Design the lid seal of a 600 mm vacuum pot. It sits on the pot's rim, a steel ring 10 mm wide on a mean diameter of 600 mm. The rim's top is faced flat over 9 mm, with 0.5 mm chamfers, and both sides are smooth for 25 mm down. The lid swings down and lies flat on the seal; its machined land covers diameters 570 to 635 mm. Under full vacuum the lid presses with 28.6 kN and there is no metal stop. Before that, only about 40 N holds it down. The seal must stay on the rim when the lid lifts, and the user must be able to change it without tools. It meets resin fumes and isopropanol at 5 to 60 °C. 300 a year, with no mould.

With only 40 N to start the seal and 28.6 kN afterwards, the rubber has to be soft yet thick enough to survive without a stop. I choose silicone of 50 Shore A, which resists the resin and the isopropanol. The section is an even-walled U, so it can be extruded, cut to length and vulcanised into a ring without a mould. The crown is 4 mm thick. At 28,600 / (π × 600 × 9) = 1.7 MPa I expect it to squeeze by about 0.8 mm, or 20%, to be confirmed by test. The slot is 9.5 mm wide for a 10 mm rim, so the two 4 mm lips grip by themselves and no glue is needed. They reach 18 mm down. Overall the ring spans diameters of about 582 to 618 mm, inside the lid's land.

The model, in OpenSCAD:

```openscad
// Rim gasket.

$fn = 360;

BORE = 600;
WALL = 5;
RIM_R = BORE / 2;
GASKET_WALL = 4;  // silicone of 50 Shore A
GASKET_H = 22;
GASKET_GRIP = 0.5;  // the slot is this much narrower than the rim
SLOT_W = 2 * WALL - GASKET_GRIP;
GASKET_W = SLOT_W + 2 * GASKET_WALL;

// a U over the rim
module gasket_profile() {
    difference() {
        translate([RIM_R - GASKET_W / 2, GASKET_WALL - GASKET_H])
            square([GASKET_W, GASKET_H]);
        translate([RIM_R - SLOT_W / 2, -GASKET_H])
            square([SLOT_W, GASKET_H]);
    }
}

module gasket() {
    rotate_extrude()
        gasket_profile();
}

gasket();
```
